One countershaft drives both wheels on its side of a skate. Measure from the inboard face of its main bearing, outboard positive. That bearing (30 mm bore, 17 wide) starts at 0, with a 0.3 mm shield behind it. A tail bearing of 25 mm bore has its inner ring from -53.8 to -36.8 mm and must come off for shimming. Between the two, a gear with a 30 x 22 x 1.25 splined hub to JIS D 2001 brings in up to 400 N m. Two 36-tooth wheel gears, module 3, profile shift -0.5, run from 19 to 43 mm, each 76.5 mm from the shaft's axis. On a poor floor one of them may take the whole torque, a tooth force of about 18 kN after losses. All parts on the shaft are clamped from the tail end. Greased; 600 a year.

At 76.5 mm from a 36-tooth gear, module 3 leaves 15 teeth. That few would be undercut, so the pinion is shifted +0.5, which matches the wheels' -0.5 and thickens its roots. It is cut in one piece with the shaft, since a bore would weaken so small a gear.

Everything else slides on from the tail: a 30 mm journal against a 37 mm shoulder, the spline, then a 25 mm journal with a sliding fit. The shaft stops 0.8 mm short of the tail ring, so a washer and M10 screw clamp the ring and not the shaft.

Behind the teeth, the weakest place is the 26.8 mm neck where the spline hob runs out. Torsion there is 400,000 / 3,780 mm³ = 106 N/mm², and bending beside the bearing adds about 180 when one wheel takes all. In a sharp corner between neck and journal a crack would start, so the neck runs into the journal with a 1 mm radius. The gear's bore, chamfered 1 mm at its end, clears it.

The tooth flanks are nearer their limit. With one wheel taking all, they bear 190 x 2.5 x 0.92 x √(17,800 / (24 x 45) x 51 / 36) = 2,100 N/mm². Case-hardened flanks last at 1,500, which is about 200 N m on one wheel, and stand 2,100 for only some 100,000 turns. The full 400 N m on one wheel is therefore for short jogs, not for steady running.

I choose 16MnCr5: hobbed and case-hardened on the pinion, with spline and thread left tough and both journals ground. The radius that a grinding wheel leaves at the shoulder of the 30 mm journal would hold the 0.3 mm shield off its seat, so a groove 1.3 mm wide and 0.3 mm deep is turned there first, its corners rounded 0.2 mm against cracks. Over the groove the seated shield may lie 0.3 - 0.2 = 0.1 mm off centre before it meets that rounding, but its rim still runs on the face of the outer ring.

The part in CadQuery (millimetres):

```python
"""Pinion shaft. Its tail end is at z = 0, the main bearing's inboard face at z = 53; names ending in _X count from the skate's middle."""

import math
import cadquery as cq

LEAD_IN = 0.5
PITCH = {3: 0.5, 5: 0.8, 6: 1, 8: 1.25, 10: 1.5}
MODULE, BACKLASH, PRESSURE_ANGLE, ROOT_R = 3, 0.1, 20, 1.1
PINION_TEETH = 15
PINION_SHIFT = 0.5  # the wheel gears are shifted inward by as much, which lifts their teeth from the floor
WHEEL_W = 90
WIDTH = 620
PLATE = 10
SIDE_X = WIDTH / 2 - PLATE
SHIM_ROOM = 0.5
CORE_X = SIDE_X - 2 - WHEEL_W
GEAR_W = 24
GEAR_NECK_L = 6
GEAR_L = GEAR_W + GEAR_NECK_L
GEAR_X = CORE_X - GEAR_L
MOTOR_X = 112
SHAFT_BEARING, TAIL_BEARING = (30, 55, 17, 13, 17, 35.5, 52), (25, 62, 18.25, 15, 17, 35.4, 54.8)  # ISO 355 sizes 32006 and 30305
TAIL_SEAT_DEPTH = 11.5
TAIL_SETBACK = TAIL_BEARING[2] - TAIL_BEARING[4]  # of the inner ring's small face, from the back of the outer ring
SHIELD_T = 0.3
SPLINE_TEETH, SPLINE_MODULE, SPLINE_SHIFT, SPLINE_PLAY = 22, 1.25, 0.8, 0.04  # JIS D 2001 involute spline 30 x 22 x 1.25, a sliding fit
SPLINE_SHAFT, SPLINE_L, SPLINE_NECK = (27, 29.75), 24, 26.8  # least and greatest diameters; the hob runs out over the neck
TRANSFER_W, TRANSFER_HUBS = 26, ((35, 5 + TAIL_SETBACK), (35, 4))  # diameter and length, inboard and outboard; DIN 5418: clear of the cages
INNER_BEARING_X = MOTOR_X + TAIL_SEAT_DEPTH  # backs of the outer rings
TRANSFER_X = INNER_BEARING_X - TAIL_SETBACK + SHIM_ROOM + TRANSFER_HUBS[0][1]
OUTER_BEARING_X = TRANSFER_X + TRANSFER_W + TRANSFER_HUBS[1][1]
SHAFT_X, SHAFT_THREAD = 106, 21  # the shaft ends short of the end washer, which bears on the inner ring
TAIL_L = INNER_BEARING_X + SHIM_ROOM + 1 - SHAFT_X  # along the countershaft: where its spline, its journal, its shoulder and its teeth begin
JOURNAL_AT = OUTER_BEARING_X - SHAFT_X
SHOULDER_AT, SHOULDER_D = JOURNAL_AT + SHAFT_BEARING[2] + SHIELD_T, 37
PINION_AT = GEAR_X - SHAFT_X
NECK_R = 1  # where the neck runs into the main journal
RELIEF_W, RELIEF_H, RELIEF_R = 1.3, 0.3, 0.2  # grinding relief at the shoulder: width, depth, corners


def polar(radius, degrees):
    return cq.Vector(radius * math.cos(math.radians(degrees)), radius * math.sin(math.radians(degrees)), 0)


def toothed(teeth, module, shift, play, root, tip):
    """Involute teeth, one of them on +x, thinner by their play; root and tip are radii."""
    pitch, angle = module * teeth / 2, math.radians(PRESSURE_ANGLE)
    base, thickness = pitch * math.cos(angle), module * (math.pi / 2 + 2 * shift * math.tan(angle)) - play
    involute = lambda r: math.sqrt((r / base) ** 2 - 1) - math.acos(base / r)
    half = lambda r: math.degrees(thickness / (2 * pitch) + involute(pitch) - involute(r))
    start = max(base, root)
    foot = half(start) + math.degrees(min(start - root, ROOT_R) / root)
    radii = [start + (tip - start) * f for f in (0, 0.1, 0.3, 0.6, 1)]
    tooth = []
    for side in (-1, 1):
        tooth.append(cq.Edge.makeSpline([polar(r, side * half(r)) for r in radii]))
        if base > root:
            tooth.append(cq.Edge.makeTangentArc(polar(base, side * half(base)), polar(-1, side * half(base)), polar(root, side * foot)))
    tooth.append(cq.Edge.makeThreePointArc(polar(tip, -half(tip)), polar(tip, 0), polar(tip, half(tip))))
    tooth.append(cq.Edge.makeThreePointArc(polar(root, foot), polar(root, 180 / teeth), polar(root, 360 / teeth - foot)))
    axis = cq.Vector(0, 0, 0), cq.Vector(0, 0, 1)
    outline = cq.Wire.assembleEdges([edge.rotate(*axis, 360 * k / teeth) for k in range(teeth) for edge in tooth])
    return cq.Workplane("XY").add(outline).toPending()


def gear_outline(teeth, shift=0):
    return toothed(teeth, MODULE, shift, BACKLASH, MODULE * (teeth / 2 + shift - 1.25), MODULE * (teeth / 2 + shift + 1))


def spline_outline():
    """The spline of a shaft, with a tooth on +x."""
    least, greatest = SPLINE_SHAFT
    return toothed(SPLINE_TEETH, SPLINE_MODULE, SPLINE_SHIFT, SPLINE_PLAY, least / 2, greatest / 2)


def tapped(diameter, depth):
    """A blind thread along -z: the thread at its major diameter, and the drilled hole three pitches on."""
    pitch = PITCH[diameter]
    core, drilled = (diameter - pitch) / 2, depth + 3 * pitch
    return (
        cq.Workplane("XZ")
        .polyline([(0, 0), (0, -drilled - 0.6 * core), (core, -drilled), (core, -depth), (diameter / 2, -depth), (diameter / 2, 0)])
        .close()
        .revolve(360, (0, 0, 0), (0, 1, 0))
    )


tail_r, neck_r, journal_r = TAIL_BEARING[0] / 2, SPLINE_NECK / 2, SHAFT_BEARING[0] / 2
relief_r = journal_r - RELIEF_H

shaft = (
    cq.Workplane("XZ")
    .moveTo(0, 0)
    .lineTo(tail_r - 2 * LEAD_IN, 0)
    .lineTo(tail_r, 2 * LEAD_IN)  # h6: the inner ring comes off for shimming
    .lineTo(tail_r, TAIL_L + SPLINE_L)
    .lineTo(neck_r, TAIL_L + SPLINE_L)
    .lineTo(neck_r, JOURNAL_AT - NECK_R)
    .tangentArcPoint((NECK_R, NECK_R))
    .lineTo(journal_r - LEAD_IN, JOURNAL_AT)
    .lineTo(journal_r, JOURNAL_AT + LEAD_IN)  # k5
    .lineTo(journal_r, SHOULDER_AT - RELIEF_W)
    .lineTo(relief_r + RELIEF_R, SHOULDER_AT - RELIEF_W)  # lets the shield seat on the shoulder
    .tangentArcPoint((-RELIEF_R, RELIEF_R))
    .lineTo(relief_r, SHOULDER_AT - RELIEF_R)
    .tangentArcPoint((RELIEF_R, RELIEF_R))
    .lineTo(SHOULDER_D / 2, SHOULDER_AT)
    .lineTo(SHOULDER_D / 2, PINION_AT)
    .lineTo(0, PINION_AT)
    .close()
    .revolve(360, (0, 0, 0), (0, 1, 0))
)

# the spline has a gap on +x
spline = spline_outline().extrude(SPLINE_L).rotate((0, 0, 0), (0, 0, 1), 180 / SPLINE_TEETH).translate((0, 0, TAIL_L))
pinion = gear_outline(PINION_TEETH, PINION_SHIFT).extrude(GEAR_W).translate((0, 0, PINION_AT))
thread = tapped(10, SHAFT_THREAD).rotate((0, 0, 0), (1, 0, 0), 180)

result = shaft.union(spline).union(pinion).cut(thread)
```
